Please design the pivot pin for the legs of a toy walker; one design serves all its knee and linkage joints. Two half shells face each other across the joint. Each has a socket 5.1 mm across with two flats 3.9 mm apart. The sockets are 1.05 mm deep and their floors are 11.6 mm apart. Behind each floor is 1.0 mm of shell with a 2.2 mm hole, then the head of a 2 mm tapping screw, 6 mm long. The two screws must draw the shells together on your part. Between the sockets a moving plastic eye with a 5.25 mm bore, up to 9.2 mm wide, turns through about 30° on it, with silicone grease. The worst load is 140 N across the middle. Each toy has 18, so 1.8 million a year.

At 1.8 million a year I want one moulded piece with no second operation. It is a PA6 sleeve, 5 mm across and 11.6 mm long, so its ends set the distance between the shells.

A 1.6 mm bore runs right through and serves as the pilot for both screws. Each bites 5 mm and their tips stay 1.6 mm apart. Two flats, 3.8 mm apart, at each end sit in the sockets. They stop the sleeve spinning while the screws are driven, and the socketed ends bear the load, so the screws only clamp.

As a point load, 140 N over 10.5 mm gives 368 N mm on 12 mm³, or 31 MPa. PA6 carries that.

A gate scar on the round would scrape the eye. A shallow flat, 0.2 mm deep along the whole length, keeps the scar below the running surface.

CAD program (CadQuery, mm):

```python
"""Pin sleeve. The pin of knee, push rod and guide, with two flats and a screw at each end."""

import cadquery as cq

SMALL_PILOT = 1.6
THIGH_SLIM = 4.6
SLEEVE_D = 5
SLEEVE_L = 11.6
SLEEVE_FLATS, SLEEVE_SHOULDER, GATE_FLAT = 3.8, THIGH_SLIM + 0.15, 0.2

r, half = SLEEVE_D / 2, SLEEVE_L / 2
sleeve = (
    cq.Workplane("XY", origin=(0, 0, -half))
    .circle(r)
    .circle(SMALL_PILOT / 2)
    .extrude(SLEEVE_L)
    .faces("|Z")
    .edges()
    .chamfer(0.3)
)

shoulder = SLEEVE_SHOULDER - 0.1
for way in (1, -1):
    flats = (
        cq.Workplane("XY", origin=(0, 0, way * shoulder))
        .rarray(1, SLEEVE_FLATS + SLEEVE_D, 1, 2)
        .rect(SLEEVE_D, SLEEVE_D)
        .extrude(way * (half - shoulder))
    )
    sleeve = sleeve.cut(flats)

# a flat keeps the gate's scar out of the bearing
gate = (
    cq.Workplane("XY")
    .box(1 + GATE_FLAT, SLEEVE_D, SLEEVE_L, centered=(False, True, True))
    .translate((r - GATE_FLAT, 0, 0))
)
sleeve = sleeve.cut(gate)

result = sleeve
```
